- Six equal blades stand upright round the disc of a bioreactor's turbine, where they stir watery broth and break up gas bubbles. That makes 1,800 a year.
- The disc is 316L, 25 mm across and 1.5 mm thick. A 15 mm hub stands on its upper side.
- The finished turbine must measure 34 mm across the tips.
- At the smallest batch the liquid's surface at rest is only about 4.7 mm above the disc's mid-plane, and the blades must stay under it.
- Speed is up to 1,400 rpm. If something jams one tip, the motor pushes with its peak of 0.2 N m.
- Broth, cleaning agents and steam at 121 °C touch all sides.

Disc turbines usually have blades a quarter of their diameter long, here 8.5 mm, and a fifth high, 6.8 mm, made 7 mm. Half of that, 3.5 mm, stays under the smallest batch's surface at rest; while stirring, this is to be tested.

A notch 4 mm deep lets the blade slip over the disc from outside. Its end meets the disc's rim, which puts every tip at 17 mm radius without a measuring jig. It is 1.8 mm high, 0.3 mm more than the disc, as a laser-cut edge needs some play. The inner end stops 1 mm short of the hub.

A jammed tip decides the thickness. It sees 0.2 / 0.017 = 12 N, 4.5 mm outside the notch's end, where 5.2 mm of height remain. At 1 mm thick that is about 61 MPa. At 0.5 mm it would be four times as much, above the 170 MPa or so at which 316L yields.

Flat blanks of one thickness are laser-cut from 316L sheet, the disc's own metal, which suits the broth, and welded on.

The model, in CadQuery:

```python
"""Blade, drawn lying flat: x runs outward from the turbine's axis, y upward from the disc's mid-plane, z through the thickness."""

import cadquery as cq

WELD_PLAY = 0.3  # where a laser-cut edge slips over or into what it is welded to
TURBINE_D = 34
DISC_D = 25
DISC_T = 1.5
BLADE_L = 8.5
BLADE_H = 7
BLADE_T = 1

notch = cq.Workplane("XY").rect(DISC_D, DISC_T + WELD_PLAY).extrude(BLADE_T)

blade = (
    cq.Workplane("XY")
    .center(TURBINE_D / 2 - BLADE_L / 2, 0)
    .rect(BLADE_L, BLADE_H)
    .extrude(BLADE_T)
    .cut(notch)  # the notch slips over the disc
)

result = blade
```
